- Turns with the pan motor and holds a camera ball by its tilt axis.
- Datum: the ball's centre, tilt axis along x, z up, in mm.
- Ball: radius 80, with flats at x = ±71; it goes in from below, its leads attached.
- Pan motor face at z = 121: four M3 on a 38 circle, a 14 × 2 pilot, a 9 hollow shaft.
- A tilt motor and a trunnion, 50 in diameter, bolt on at x = ±72, facing inward: four M3 on a 38 circle and two 3 mm dowels each.
- Three 2.5 leads run from the hollow shaft to the sides, to an 8 × 12 × 12 connector on each. None may show.
- A 3 mm stop pin stands at radius 30.5 from the pan axis, its top at z = 142.
- A 3 mm tilt stop pin, along x at y = 24.7, z = 14.3, reaches in to x = 68, into a notch in the ball.
- A cover with a 66.4 bore closes each side, from x = ±84 to its seat at ±96, with one M3 screw on the tilt axis.
- Passes an 88 hole in the skin at z = 84 and an 80 hole in a deck at z = 121.5.
- Load: 80 N hanging, 0.5 N m.
- 100 a year.

The hidden leads decide the process. A curved duct from the neck down to both sides cannot be milled or moulded in one piece, but PA12 powder printing makes it without tooling, which suits 100 a year.

A half-ring 38 mm wide arches over the ball with 1.5 mm clearance. It is 8.5 mm thick, and the duct inside is 14 × 5.2 mm, leaving walls of about 1.6 mm at mid-width and 1.3 mm at the duct's outer corners, where the ring's round back falls away.

Each end is a drum, 66 mm across and open outward. Its 4 mm floor at x = 72 takes the tilt motor or trunnion, with screws driven from outside once the ball is in place. The drum also houses the connector, and a bar across it takes a cover's screw. A groove in each inner face lets the ball's leads slide up.

The neck is 76 mm across, which leaves 6 mm all round in the skin, and steps down to 50 mm under the motor. A boss beside it supports the long stop pin. Dowel and pin holes are 3.1 mm, for bonding.

The model, in CadQuery:

```python
"""Yoke."""

import math
import cadquery as cq

CLEAR = {3: 3.4, 4: 4.5, 6: 6.6}
INSERT_D, INSERT_L = 4, 6  # heat-set insert M3
SOCKET = 64
BALL_AT = (0, -435, -155)
GIMBAL_D, GIMBAL_H, GIMBAL_PCD, GIMBAL_BORE, GIMBAL_PILOT = 50, 22, 38, 9, (14, 2)  # 4310 hollow-shaft motor
DAMPER = 20
PAN_TOP = -SOCKET / 2 + DAMPER - BALL_AT[2]
NECK_TOP = PAN_TOP - GIMBAL_H
NECK_D = 76
NECK_STEP = 92
YOKE_IN, YOKE_OUT, YOKE_W, DUCT = 81.5, 90, 38, (83.2, 88.4, 14)
DRUM_D, DRUM_SPAN, DRUM_WALL, YOKE_FLOOR = 66, (72, 96), 2, 4
PAN_RANGE = 172
TILT_RANGE = (-32, 92)
DOWEL = (3, 8)
PAN_PIN = (3, 30)
BOND_GAP = 0.1
PAN_BOSS, PAN_PIN_BEARING, PAN_STOP_HEAD, TILT_PIN_R = (9, 128), 135, 5.5, 28.5  # the boss's diameter and top
LEAD_GROOVE = (6, 3)


def polar(radius, angle):
    return radius * math.cos(math.radians(angle)), radius * math.sin(math.radians(angle))


def bolt_circle(diameter, count=4, start=45):
    return [polar(diameter / 2, start + 360 * k / count) for k in range(count)]


GIMBAL_SCREWS = bolt_circle(GIMBAL_PCD)
GIMBAL_DOWELS = bolt_circle(GIMBAL_PCD, 2, 67.5)
PAN_PIN_R = (PAN_PIN[0] + PAN_STOP_HEAD) / 4 / math.sin(math.radians(180 - PAN_RANGE) / 2)
PAN_PIN_AT = polar(PAN_PIN_R, PAN_PIN_BEARING)
PAN_PIN_FOOT = PAN_TOP - 1 - PAN_PIN[1]
TILT_PIN_AT = polar(TILT_PIN_R, sum(TILT_RANGE) / 2)


def level(z):
    return cq.Workplane("XY", origin=(0, 0, z))


def side(s, x):
    """On the tilt axis, x out from the centre and facing outward."""
    return cq.Workplane(cq.Plane(origin=(s * x, 0, 0), xDir=(0, 0, -s), normal=(s, 0, 0)))


inner, outer = DRUM_SPAN

# the band hugs the ball
band_x = math.sqrt(YOKE_OUT**2 - (YOKE_W / 2) ** 2)
yoke = (
    cq.Workplane("XY")
    .moveTo(20, -YOKE_W / 2)
    .lineTo(band_x, -YOKE_W / 2)
    .threePointArc((YOKE_OUT, 0), (band_x, YOKE_W / 2))
    .lineTo(20, YOKE_W / 2)
    .close()
    .revolve(180, (0, 0, 0), (0, -1, 0))
    .union(level(60).circle(NECK_D / 2).extrude(NECK_STEP - 60))
    .union(level(60).circle(GIMBAL_D / 2).extrude(NECK_TOP - 60))
)
ball = cq.Workplane(cq.Plane(origin=(0, 0, 0), xDir=(0, 0, -1), normal=(0, 1, 0))).sphere(YOKE_IN)
yoke = yoke.cut(ball)

for s in (1, -1):
    drum = (
        side(s, inner)
        .circle(DRUM_D / 2)
        .extrude(outer - inner)
        .edges(cq.selectors.NearestToPointSelector((0, 0, 0)))
        .chamfer(1)
    )
    yoke = yoke.union(drum)

pan_boss = (
    level(NECK_STEP)
    .center(PAN_PIN_R, 0)
    .circle(PAN_BOSS[0] / 2)
    .extrude(PAN_BOSS[1] - NECK_STEP)
    .union(
        level(NECK_STEP)
        .center(PAN_PIN_R - PAN_BOSS[0], 0)
        .box(PAN_BOSS[0], 6, NECK_TOP - 1 - NECK_STEP, centered=(False, True, False))
    )
    .rotate((0, 0, 0), (0, 0, 1), PAN_PIN_BEARING)
)
yoke = (
    yoke.union(pan_boss)
    .copyWorkplane(level(PAN_BOSS[1]))
    .pushPoints([PAN_PIN_AT])
    .hole(PAN_PIN[0] + BOND_GAP, PAN_BOSS[1] - PAN_PIN_FOOT)
)
for s in (1, -1):
    yoke = yoke.copyWorkplane(side(s, outer)).hole(DRUM_D - 2 * DRUM_WALL, outer - inner - YOKE_FLOOR)

# cable duct
duct_plane = cq.Workplane("XZ", origin=(0, DUCT[2] / 2, 0))
duct = (
    duct_plane.moveTo(DUCT[1], 0)
    .threePointArc((0, DUCT[1]), (-DUCT[1], 0))
    .close()
    .extrude(DUCT[2])
    .union(duct_plane.polyline([(-26, 83), (26, 83), (5, 106), (-5, 106)]).close().extrude(DUCT[2]))
    .cut(duct_plane.circle(DUCT[0]).extrude(DUCT[2]))
)
yoke = (
    yoke.cut(duct)
    .copyWorkplane(level(NECK_TOP))
    .hole(GIMBAL_BORE + 1, 20)
    .copyWorkplane(level(NECK_TOP))
    .hole(GIMBAL_PILOT[0] + 0.3, GIMBAL_PILOT[1] + 0.3)
    .copyWorkplane(level(NECK_TOP))
    .pushPoints(GIMBAL_SCREWS)
    .hole(CLEAR[3], YOKE_FLOOR)
    .copyWorkplane(level(NECK_TOP - YOKE_FLOOR))
    .pushPoints(GIMBAL_SCREWS)
    .hole(6.8, 40)
)

for s in (1, -1):
    yoke = (
        yoke.copyWorkplane(side(s, inner + YOKE_FLOOR))
        .hole(26, YOKE_FLOOR)
        .copyWorkplane(side(s, inner + YOKE_FLOOR))
        .pushPoints(GIMBAL_SCREWS)
        .hole(CLEAR[3], YOKE_FLOOR)
    )
    # the bar that takes the cap's screw
    bar = side(s, outer - INSERT_L).box(9, DRUM_D - DRUM_WALL, INSERT_L, centered=(True, True, False))
    yoke = yoke.union(bar).copyWorkplane(side(s, outer)).hole(INSERT_D, INSERT_L)
    # the ball's leads lie in this groove while it slides up into place
    groove = cq.Workplane("XY").box(2 * LEAD_GROOVE[1], LEAD_GROOVE[0], DRUM_D)
    yoke = yoke.cut(groove.translate((s * inner, 0, -DRUM_D / 2)))
    yoke = (
        yoke.copyWorkplane(side(s, inner + YOKE_FLOOR))
        .pushPoints([(x, -y) for x, y in GIMBAL_DOWELS])
        .hole(DOWEL[0] + BOND_GAP, YOKE_FLOOR)
    )

yoke = (
    yoke.copyWorkplane(cq.Workplane("YZ", origin=(inner + YOKE_FLOOR, 0, 0)))
    .pushPoints([TILT_PIN_AT])
    .hole(DOWEL[0] + BOND_GAP, YOKE_FLOOR)
)

result = yoke
```
